We need the fixed jaw of a breaker's lower cable terminal. It also carries the thermal strip and lets us adjust it.

In mm from where the clamp screw's axis meets the jaw's rear face:

- A conductor up to 9 across comes from below against the rear face; an M6 screw presses the front with 2,900 N. The cage round the jaw is 12.5 wide inside.
- A case slot starts 6.8 below and leans 45° forward.
- Thermal strip: 4.4 wide. Its seat runs from 14.6 behind, 7.9 above, to 11.3 behind, 9.3 above. It pushes a finger 13.3 forward, 18 above.
- An upright M3 screw, 17.6 behind, must shift the strip's end by 1.9. Tightening the terminal mustn't.
- Case jaws, 1.44 apart, centred 8.2 above, reach from 1.3 to 4.7 behind, beyond 3.75 either side of the middle.
- An arc rail's two feet stand 9 above, 7.6 to 10.1 behind, 3.75 to 5.9 either side.
- 10 A; 400,000 a year.

The hard point is that one conductor must stand firm under the clamp and yet bend for adjustment. I slit its rear part into three prongs. It is stamped from 1.52 mm copper, bent and tinned.

**Outer prongs.** The case's jaws, 0.08 mm tighter than the strip, grip them at the root. Clamping forces end there. Their free ends carry the arc rail.

**Middle prong.** It is 4.4 mm wide, like the thermal strip, and 1.55 mm clear on each side. A sloped length near its end seats the strip, and a tail behind takes the M3 screw. The screw pushes 14.9 mm from the root. At 6° the strip's end, where it meets the finger 18.5 mm along from the root, moves 18.5 × 0.105 = 1.9 mm. The copper then strains about 3 × 1.56 × 1.52 / (2 × 14.9²) = 1.6 %, so it takes a lasting bend and its springback keeps it on the screw.

**Clamp.** Two 0.4 mm ridges bite the strands. The lower end leans forward, out of their way.

The model, in build123d:

```python
"""Lower tongue. As calibrated: the screw has lifted the middle prong.

x runs forward, y up and z across; the brief's datum, on the clamp screw's axis, is at (23, 10, 0).
"""

from math import asin, atan2, cos, degrees, dist, hypot, radians, sin, tan
from build123d import *

def polar(r, angle, centre=(0, 0)):
    return centre[0] + r * cos(radians(angle)), centre[1] + r * sin(radians(angle))


def heading(a, b):
    return degrees(atan2(b[1] - a[1], b[0] - a[0]))


HEIGHT = 90
DRAFT = 0.6
SCREW_V = 80
TONGUE_U, TONGUE_T, TONGUE_R, TONGUE_HALF, TONGUE_TOP, TONGUE_TIP = 23, 1.52, 1.3, 5.9, 86.8, 2.6  # TONGUE_TOP and SCREW_V are the upper terminal's heights; HEIGHT less each gives this one's. The tip is bent forward into a slot of the case, below the clamp
RIDGE_L, RIDGE_W, RIDGE_H, RIDGE_V = 8, 1.9, 0.4, 3  # two ridges across the tongue bite the conductor
TONGUE_MID = TONGUE_U + TONGUE_T / 2
PIVOT = (42.5, 34)
FINGER = (-6.2, -6)
FINGER_R = 0.9
SUPPORT_V = 18.2
FORK_U = 20.3
FORK_END = 12.9
MIDDLE_HALF = 2.2
FORK_HALF = 3.75
KNEE_L, SLOPE_L, TAIL_L, SET_TURN = 8.3, 4.9, 3.7, 2.5  # calibrated, it stands at 0 to 6 degrees, which moves the bimetal's tip by 1.9
BIMETAL_GAP = 0.25
KNEE = polar(KNEE_L, 180 - SET_TURN, (FORK_U, SUPPORT_V))
FINGER_AT = (PIVOT[0] + FINGER[0], PIVOT[1] + FINGER[1])
BIMETAL_WAY = heading(KNEE, FINGER_AT) + degrees(asin((FINGER_R + BIMETAL_GAP - TONGUE_T / 2) / dist(KNEE, FINGER_AT)))
SHELF_V = 70.8
UPPER_LINE = [polar(TONGUE_TIP, 45, (TONGUE_MID, TONGUE_TOP)), (TONGUE_MID, TONGUE_TOP), (TONGUE_MID, SHELF_V), (38.2, SHELF_V)]
SLOPE_END = polar(-SLOPE_L, BIMETAL_WAY, KNEE)
LOWER_LINE = [*[(u, HEIGHT - v) for u, v in UPPER_LINE[:2]], (TONGUE_MID, SUPPORT_V), (FORK_U, SUPPORT_V), KNEE, SLOPE_END, polar(TAIL_L, 180 - SET_TURN, SLOPE_END)]
CUT = Mode.SUBTRACT


def turn_at(a, b, c):
    return (heading(b, c) - heading(a, b) + 180) % 360 - 180


def outline(*corners):
    """A face through corners (x, y) or (x, y, radius)."""
    marks = []
    for a, b, c in zip(corners[-1:] + corners[:-1], corners, corners[1:] + corners[:1]):
        r, turn = b[2] if len(b) > 2 else 0, turn_at(a, b, c)
        back, inward = r * tan(radians(abs(turn) / 2)), heading(a, b) + turn / 2 + (90 if turn > 0 else -90)
        marks.append([polar(back, heading(b, a), b), polar(hypot(r, back) - r, inward, b), polar(back, heading(b, c), b)])
    arcs = [Edge.make_three_point_arc(*m) for m in marks if dist(m[0], m[2]) > 1e-6]
    lines = [Edge.make_line(m[2], n[0]) for m, n in zip(marks, marks[1:] + marks[:1]) if dist(m[2], n[0]) > 1e-6]
    face = Face(Wire.combine(lines + arcs)[0])
    return face if face.normal_at().Z > 0 else -face


def rect(x0, y0, x1, y1, r=0):
    return outline((x0, y0, r), (x1, y0, r), (x1, y1, r), (x0, y1, r))


def centred(width, height):
    return rect(-width / 2, -height / 2, width / 2, height / 2)


def band(line, t, r=0):
    """The edge-on face of a strip t thick along a middle line, with inner bend radius r."""
    turns = [0] + [turn_at(*line[i - 1:i + 2]) for i in range(1, len(line) - 1)] + [0]
    ways = [heading(*line[:2])] + [heading(a, b) for a, b in zip(line, line[1:])]
    left, right = ([(*polar(t / 2 / cos(radians(turn / 2)), way + turn / 2 + 90 * side, p), (r + t * (turn * side < 0)) if r and turn else 0)
                    for p, way, turn in zip(line, ways, turns)] for side in (1, -1))
    return outline(*left, *right[::-1])


def prism(face, z0, z1, lean=DRAFT):
    """The face extruded from z0 to z1, narrowing toward z1 by the draft."""
    solid = Solid.extrude(Pos(Z=z0) * face, (0, 0, z1 - z0))
    sides = [f for f in solid.faces() if abs(f.normal_at().Z) < 0.5]
    return solid.draft(sides, Plane((0, 0, z0), z_dir=(0, 0, z1 - z0)), lean) if lean else solid


def slab(face, z0, z1):
    return prism(face, z0, z1, 0)


def along_u(v):
    return Plane((0, v, 0), x_dir=(0, 1, 0), z_dir=(1, 0, 0))


def ridges(v, u):
    """Embossed backward from the face of a tongue that lies at u."""
    return [along_u(v + side * RIDGE_V) * prism(centred(RIDGE_W + 2 * RIDGE_H, RIDGE_L + 2 * RIDGE_H), u, u - RIDGE_H, 45) for side in (1, -1)]


line = LOWER_LINE

with BuildPart() as tongue:
    add(slab(band(LOWER_LINE[:3] + [(FORK_END, SUPPORT_V)], TONGUE_T, TONGUE_R), -TONGUE_HALF, TONGUE_HALF))
    add(slab(rect(0, 15, FORK_U, 21), -FORK_HALF, FORK_HALF), mode=CUT)
    add(slab(band(line, TONGUE_T, TONGUE_R), -MIDDLE_HALF, MIDDLE_HALF))
    add(ridges(HEIGHT - SCREW_V, TONGUE_U))
    add(ridges(HEIGHT - SCREW_V, TONGUE_U + TONGUE_T), mode=CUT)

result = tongue.part
```
